When a 250 A, 690 V switch opens, an arc follows the tips of its moving blades. A fan of these plates has to draw the arc in, divide it and cool it. Radii are from the shaft axis.

- Blade tips pass at 37 mm radius; the pair is up to 8 mm thick there, centred in the chute.
- The plates stand on edge between two insulating walls, 22.4 mm apart and 1.5 mm thick, at 12°, 16.25°, 20.5° and 24.75° each side of the chute's centre line.
- The walls have slots 2.8 x 1.2 mm at 42 and 57 mm radius. The plates hold the walls together, and nothing may stand more than 0.8 mm outside them.
- A flat cover closes the chute 66.25 mm from the axis. Hot gas must pass along it to the open top and bottom.
- Damp air at times.
- 1,440,000 a year.

Steel is magnetic, so an arc beside a notched steel plate is pulled into the notch. That settles the material: DC01, soft enough to stake, and zinc plated against damp. At this quantity it is blanked complete in a die.

The plate is 1 mm thick. At the 4.25° spacing, its inner end has 37 × 0.074 − 1 = 1.7 mm of air to the next plate, so the arc is cut into short lengths.

The notch is 15 mm wide and opens at 37 mm, right where the blade tips pass, with 3.5 mm to spare on each side of the pair. Its root is at 43 mm, which gives the arc 6 mm to run in from the tips.

The outer edge stops at 62 mm. Even the plates nearest the centre line leave about 5.5 mm to the cover for the gas.

Four tabs, 2.6 mm wide, pass through the walls and are staked to heads 0.5 mm high. They hold the chute together without screws.

The part in CadQuery (millimetres):

```python
"""Splitter plate."""

import cadquery as cq

CHUTE_W = 25.4
CHEEK_T = 1.5
PLATE_T = 1
PLATE_OUT = 62
SPLITTER_NOTCH = (15, 37, 43, 1.5)
TABS = (42, 57)
TAB_W = 2.6
TAB_HEAD = 0.5
TAB_SPREAD = 0.35
PLATE_W = CHUTE_W - 2 * CHEEK_T

wide, tip, root, r = SPLITTER_NOTCH

plate = (
    cq.Workplane("XY")
    .center(0, (tip + PLATE_OUT) / 2)
    .box(PLATE_W, PLATE_OUT - tip, PLATE_T)
)
notch = (
    cq.Workplane("XY")
    .center(0, (tip + root) / 2)
    .box(wide, root - tip, 2 * PLATE_T)
)
plate = (
    plate.cut(notch)
    .edges("|Z").filter(lambda e: abs(e.Center().y - root) < 0.01).fillet(4)
    .edges("|Z and <Y").fillet(r)
    .edges("|Z and >Y").fillet(1)
)

tabs = (
    cq.Workplane("XY")
    .pushPoints([(s * (PLATE_W + CHEEK_T) / 2, y) for s in (1, -1) for y in TABS])
    .box(CHEEK_T, TAB_W, PLATE_T)
)
heads = (
    cq.Workplane("XY")
    .pushPoints([(s * (CHUTE_W + TAB_HEAD) / 2, y) for s in (1, -1) for y in TABS])
    .box(TAB_HEAD, TAB_W + 2 * TAB_SPREAD, PLATE_T + 2 * TAB_SPREAD)
)

result = plate.union(tabs).union(heads)
```
